In a robot's base, a motor pinion drives a hollow reducer through this wheel, with a fixed cable tube of Ø55 standing in the middle. Heights count upward from the top face of the reducer's input flange, which is Ø96 and 12 mm thick, with a 58 mm bore and six M5 threads on a 83 mm circle. The pinion has 28 teeth of module 2 and 20°, from -1 to +21 mm, and its axis is 115 mm away. A 6813 bearing (65 × 85 × 10) steadies the wheel from +24 to +34 mm. The chamber round it is Ø181, with its roof at +24 mm. The wheel passes up to 47 Nm at up to 900 rpm, and grease must get down past it to the reducer. Yearly need: 400.

A centre distance of 115 mm at module 2 leaves 115 - 28 = 87 teeth. The tips reach Ø178, which clears the chamber by 1.5 mm. The tooth force is only 47 / 0.087 = 540 N, so wear decides the material: 16MnCr5, turned, hobbed and case hardened.

The teeth are 18 mm wide, inside the pinion's 22, so small height errors don't shorten the contact. A recess 3 mm deep centres the wheel on the Ø96 flange. Recess and bearing journal are ground after hardening, because both set how true the teeth run. In a plain corner the grinding wheel would leave a radius, which can hold the flange off the recess's floor. So a relief is turned into that corner before hardening, 1 mm wide along both wall and floor, and 0.3 mm deeper than either will be when ground; with the 0.5 mm lead-in, that leaves 1.5 mm of wall to centre the wheel.

The journal is 0.015 mm over 65, for a press fit, and a Ø70 shoulder below it stops the ring. The 58 mm bore continues the reducer's and clears the tube. Six counterbores sink the M5 heads below the top face, under the low roof. Eight Ø20 holes let grease through and save weight.

The part in CadQuery (millimetres):

```python
"""Centre gear. z = 0 is its underside, 3 mm below the flange's top face, from which the brief counts."""

import math
import cadquery as cq

LEAD = 0.5  # lead-in chamfer of seats
RING_GRIP = 0.015  # an m5 journal, where it is pressed on
GEAR_LEAD = 1  # chamfer of journals and tooth ends
CLEAR = {3: 3.4, 4: 4.5, 5: 5.5, 6: 6.6, 8: 9, 10: 11, 16: 17.5}


def at_angle(radius, angle):
    return radius * math.cos(math.radians(angle)), radius * math.sin(math.radians(angle))


BACKLASH = 0.12
MODULE, TEETH, GEAR_START, GEAR_END = 2, 87, 4, 22
GEAR_Z, GEAR_CEILING = 212, 239  # the centre gear's underside, and the roof over it, both from the robot's foot
J1_BEARING = (65, 85, 10)


def tooth_outline(module, teeth, start):
    """Involute teeth of 20 degrees, the first one on +x."""
    pitch = module * teeth / 2
    foot, root, tip = pitch * math.cos(math.radians(20)), pitch - 1.25 * module, pitch + module
    involute = lambda r: math.degrees(math.sqrt((r / foot) ** 2 - 1) - math.acos(foot / r))
    half = lambda r: math.degrees((math.pi * module / 2 - BACKLASH) / (2 * pitch)) + involute(pitch) - involute(r)
    radii, step = [root + (tip - root) * k / 5 for k in range(6)], 360 / teeth
    outline = cq.Workplane("XY", origin=(0, 0, start)).moveTo(*at_angle(root, -half(root)))
    for k in range(teeth):
        spot = lambda r, angle: at_angle(r, k * step + angle)
        outline = (
            outline.spline([spot(r, -half(r)) for r in radii[1:]], includeCurrent=True)
            .threePointArc(spot(tip, 0), spot(tip, half(tip)))
            .spline([spot(r, half(r)) for r in radii[-2::-1]], includeCurrent=True)
            .threePointArc(spot(root, step / 2), spot(root, step - half(root)))
        )
    return outline.close()


def tip_d(module, teeth):
    return module * (teeth + 2)


def toothed_disc(module, teeth, start, end):
    r = tip_d(module, teeth) / 2
    chamfer = (
        cq.Workplane("XZ")
        .polyline([(r - GEAR_LEAD, end), (r + GEAR_LEAD, end), (r + GEAR_LEAD, end - 2 * GEAR_LEAD)])
        .close()
        .revolve(360, (0, 0), (0, 1))
    )
    return tooth_outline(module, teeth, start).extrude(end - start).cut(chamfer)


SLEEVE_FLANGE, SLEEVE_BORE, SLEEVE_RECESS, GEAR_SCREW_SEAT = 96, 58, 3, 14  # the J1 reducer's input
RELIEF_W, RELIEF_DEEP = 1, 0.3  # frees the grinding wheel in the recess's corner: along wall and floor, and into them as ground
SHOULDER = GEAR_CEILING - GEAR_Z

flange = cq.Workplane("XY").circle(110 / 2).extrude(GEAR_START)
collar = cq.Workplane("XY", origin=(0, 0, GEAR_END)).circle(70 / 2).extrude(SHOULDER - GEAR_END)
journal = (
    cq.Workplane("XY", origin=(0, 0, SHOULDER))
    .circle((J1_BEARING[0] + RING_GRIP) / 2)
    .extrude(J1_BEARING[2])
    .faces(">Z")
    .edges()
    .chamfer(GEAR_LEAD)
)
bore = cq.Workplane("XY").circle(SLEEVE_BORE / 2).extrude(SHOULDER + J1_BEARING[2])

# the flange's recess, with its lead-in and the relief in its corner
wall, floor = SLEEVE_FLANGE / 2, SLEEVE_RECESS
recess = (
    cq.Workplane("XZ")
    .polyline([
        (0, 0),
        (wall + LEAD, 0),
        (wall, LEAD),
        (wall, floor - RELIEF_W),
        (wall + RELIEF_DEEP, floor - RELIEF_W),
        (wall + RELIEF_DEEP, floor + RELIEF_DEEP),
        (wall - RELIEF_W, floor + RELIEF_DEEP),
        (wall - RELIEF_W, floor),
        (0, floor),
    ])
    .close()
    .revolve(360, (0, 0), (0, 1))
)

wheel = (
    toothed_disc(MODULE, TEETH, GEAR_START, GEAR_END)
    .union(flange)
    .union(collar)
    .union(journal)
    .cut(bore)
    .cut(recess)
)

gear_top = cq.Workplane("XY", origin=(0, 0, GEAR_END))
wheel = (
    wheel.copyWorkplane(gear_top)
    # screw seats and screw holes
    .polarArray(83 / 2, 30, 360, 6)
    .cboreHole(CLEAR[5], 9.5, GEAR_END - GEAR_SCREW_SEAT)
    # grease and weight
    .copyWorkplane(gear_top)
    .polarArray(134 / 2, 0, 360, 8)
    .hole(20)
)

result = wheel
```
